- 300 a year, for the joint where a spring balancer's rod pulls on a robot's lower arm.
- A 30 mm shaft crosses a fork. On it sits a sealed spherical roller bearing, 30 x 62 x 25 mm, inside the rod's eye.
- Datum: the bearing's mid-plane. A shoulder on the shaft stops the inner ring on one side. On the other, this part must hold the ring off the fork's cheek, whose inner face is left as cast, 28 mm from the datum.
- The inner ring's flat face ends at about 39 mm diameter; the seal beyond must stay free.
- The eye reaches 22 mm from the datum, with a 51 mm opening on this side, and rocks slightly.
- The 34 kN pull goes across the shaft. If it is 1° out of square, 600 N acts along it.
- The fork is open to coolant splash and dust.

This is a plain ring, 14 mm long, between the inner ring and the cheek. The gap there is 28 - 12.5 = 15.5 mm if the casting is true to size, but a cast face can easily lie 1 mm off either way. A ring that filled the 15.5 mm would then leave the bearing 1 mm of play, or stop the shaft 1 mm short of its seat. So the ring is 1.5 mm shorter, and the fitter fills the rest of the gap, 0.5 to 2.5 mm, at the cheek with stainless 30 x 42 mm shim rings, leaving at most 0.1 mm. I turn the ring from mild steel tube and zinc-plate it, since splash reaches the fork.

The bore is 30.2 mm, so it slides over the shaft by hand. The outside is 38 mm: that backs nearly all of the ring's flat face but stays off the seal. It also leaves about 6.5 mm all round inside the eye's opening, so the eye can rock without touching.

Strength decides nothing here. The ring has 418 mm² of section, and 600 N puts 1.4 MPa on it. The edges get only a 0.3 mm chamfer, which keeps the end faces wide.

CAD program (build123d, mm):

```python
"""Eye spacer."""

import math
from collections import namedtuple
from build123d import *

O, X, Y, Z = Vector(), Vector(1, 0, 0), Vector(0, 1, 0), Vector(0, 0, 1)


def polar(r, angle, u=0, v=0):
    return u + r * math.cos(math.radians(angle)), v + r * math.sin(math.radians(angle))


def rounded(*corners):
    """The outline of a polygon with corners (u, v[, radius])."""
    if sum(a[0] * b[1] - b[0] * a[1] for a, b in zip(corners, corners[1:] + corners[:1])) < 0:
        corners = corners[::-1]
    circles = []
    for before, corner, after in zip(corners[-1:] + corners[:-1], corners, corners[1:] + corners[:1]):
        tip, r = Vector(*corner[:2]), corner[2] if len(corner) > 2 else 0
        a, b = (Vector(*before[:2]) - tip).normalized(), (Vector(*after[:2]) - tip).normalized()
        sine = b.cross(a).Z
        centre = tip + (a + b) * (r / abs(sine)) if r else tip
        circles.append((centre.X, centre.Y, math.copysign(r, sine)))
    return circles


def on(at, way=Z, along=None):
    """A place whose z points that way."""
    return Plane(Vector(at), along or (Y if abs(way.X) > 0.9 else X), way).location


Ring = namedtuple("Ring", "bore outside width")
LEAD_IN = 0.8
EYE_BEARING = Ring(30, 62, 25)
EAR_SLOT = 28
SHIM_ROOM = 1.5  # for shim rings at the cheek, whose cast face may lie 1 mm off either way
CUTS = []  # the machined features, in the order they are drawn


def sketch(outline):
    """The face within an outline."""
    if len(outline) == 1:
        return Face(Wire.make_circle(outline[0][2], Plane(Vector(outline[0][:2]))))
    runs, rim = [], []
    for (u, v, r), (p, q, s) in zip(outline, outline[1:] + outline[:1]):
        out = math.degrees(math.atan2(q - v, p - u) - math.acos((r - s) / math.hypot(p - u, q - v)))
        runs.append((Vector(polar(r, out, u, v)), Vector(polar(s, out, p, q))))
    for (start, end), (onward, _) in zip(runs, runs[1:] + runs[:1]):
        rim.append(Edge.make_line(start, end))
        if (onward - end).length > 1e-6:
            rim.append(Edge.make_tangent_arc(end, end - start, onward))
    return Face(Wire(rim))


def spun(profile, at=O, way=Z):
    with BuildPart() as body:
        revolve(Plane.XZ * sketch(rounded(*profile)), Axis.Z)
    return on(at, way) * body.solid()


def note(kind, **sizes):
    CUTS.append(dict(kind=kind, **sizes))


def turned(outside, inside=(), lead_in=LEAD_IN):
    """A turned body about z. Each side is a list of steps (diameter, from, to[, diameter at its end]); free corners are chamfered."""
    flanks = [[p for d, a, b, *e in steps for p in (Vector(d / 2, a), Vector((e[0] if e else d) / 2, b))] for steps in (outside, inside or [(0, outside[0][1], outside[-1][2])])]
    corners = flanks[0] + flanks[1][::-1]
    corners = [p for p, q in zip(corners, corners[1:] + corners[:1]) if p != q]
    profile = []
    for before, p, after in zip(corners[-1:] + corners[:-1], corners, corners[1:] + corners[:1]):
        a, b = before - p, after - p
        size = min(lead_in, a.length / 2.5, b.length / 2.5)
        free = p.X > 0 and b.normalized().cross(a.normalized()).Z > 0.99 and size > 0.2
        profile += [p + a.normalized() * size, p + b.normalized() * size] if free else [p]
    profile = [(round(p.X, 4), round(p.Y, 4)) for p in profile]
    note("turned", profile=profile)
    return spun(profile)


with BuildPart() as spacer:
    add(turned([(EYE_BEARING.bore + 8, SHIM_ROOM - EAR_SLOT, -EYE_BEARING.width / 2)], [(EYE_BEARING.bore + 0.2, SHIM_ROOM - EAR_SLOT, -EYE_BEARING.width / 2)], 0.3))

result = spacer.part
```
